Line workers anchor a loadbreak tool to either of two horns at the top of a fuse cutout. This part carries the horns. Measure from the M8 bolt's centre on the face of the steel insert that it lies against: "in" is away from the insert, "up" towards the horns.

- Insert: flat, 21 mm wide, reaching 15 mm above the bolt, with 4.4 mm holes 10 mm above and below it. The part must not turn on the bolt.
- Horns: one bent 8 mm steel rod, whose crosswise middle is centred 57.5 mm in and 61 mm up
- Tool load: 130 N inward on one horn, 118 mm up
- Keep clear of a sprung contact strip that slopes from 10 mm behind the face at 15 mm up to 24 mm in at 75 mm up, and swings 4.5 mm further in at cap height
- 30,000 a year, for outdoor use from −40 to +60 °C

The tool's pull bends the plate hardest at its upper locating peg, 108 mm below the load. There 130 N × 108 mm acts on 26 × 4²/6 = 69 mm³, which gives about 200 MPa. S355 yields at 355. In 3 mm sheet the stress would be 360 MPa, so the plate is 4 mm thick and 30 mm wide.

It is stamped and bent with 6 mm inside radius. From the bolted face it leans inward, staying about 4 mm clear of the contact strip at the lower bend, then runs level to the rod. Its end meets the rod's side, where the two are welded. Galvanising follows the weld, so that the joint is coated too.

Two 4 mm pegs, half-sheared 2 mm out of the plate, enter the insert's holes. They hold the horns in line while a single bolt clamps everything, and cost no extra pieces.

The model, in FreeCAD:

```python
"""Hook support. The brief's datum lies at x = 165.5, y = 0, z = 55; "in" is -x and "up" is +z."""

import FreeCAD as App
import Part
from FreeCAD import Vector

FLAT_T = 8
BOLT_Z = 55
BOLT_HOLE = 9
KEY_D = 4
KEY_H = 2
KEY_Z = (BOLT_Z - 10, BOLT_Z + 10)
HOOD_X = 175
HOOD_T = 1.5
TOP_INSERT_X = HOOD_X - HOOD_T - FLAT_T / 2
SUPPORT_T, SUPPORT_W, SUPPORT_R, SUPPORT_Z = 4, 30, 6, 117
SUPPORT_X = TOP_INSERT_X - (FLAT_T + SUPPORT_T) / 2
HOOK_D = 8
HORN = [(108, 18.5, SUPPORT_Z - 1), (99, 23, 173), (122, 37, 171)]  # corners and tip of one half of the bent rod; the plate uses only the first x
SUPPORT_PATH = [(SUPPORT_X, 39), (SUPPORT_X, 78), (137, SUPPORT_Z), (HORN[0][0] + HOOK_D / 2, SUPPORT_Z)]


def strip(path, thickness, radius, width):
    """Flat stock bent along its middle line, with that inside radius."""
    points = [Vector(x, -width / 2, z) for x, z in path]
    # normals point to the inside of the bends
    normals = [Vector(a.z - b.z, 0, b.x - a.x).normalize() for a, b in zip(points, points[1:])]
    mitres = [(m + n) / (1 + m.dot(n)) for m, n in zip(normals, normals[1:])]
    offsets = [v * (thickness / 2) for v in [normals[0]] + mitres + [normals[-1]]]
    inner = [p + v for p, v in zip(points, offsets)]
    outer = [p - v for p, v in zip(points, offsets)]
    profile = Part.Face(Part.makePolygon(inner + outer[::-1] + inner[:1]))
    bar = profile.extrude(Vector(0, width, 0))
    for corners, r in ((inner[1:-1], radius), (outer[1:-1], radius + thickness)):
        middles = [c + Vector(0, width / 2, 0) for c in corners]
        edges = [e for e in bar.Edges if any((e.CenterOfMass - m).Length < 0.001 for m in middles)]
        bar = bar.makeFillet(r, edges)
    return bar


def keys(x, height):
    """The two pegs that enter an end insert."""
    return [Part.makeCylinder(KEY_D / 2, height, Vector(x, 0, z), Vector(1, 0, 0)) for z in KEY_Z]


support = strip(SUPPORT_PATH, SUPPORT_T, SUPPORT_R, SUPPORT_W)
bolt_hole = Part.makeCylinder(BOLT_HOLE / 2, 2 * SUPPORT_T, Vector(SUPPORT_X - SUPPORT_T, 0, BOLT_Z), Vector(1, 0, 0))
support = support.cut(bolt_hole)
support = support.multiFuse(keys(SUPPORT_X + SUPPORT_T / 2, KEY_H))
support = support.cut(keys(SUPPORT_X - SUPPORT_T / 2, KEY_H))

result = support.removeSplitter()
Part.show(result)
```
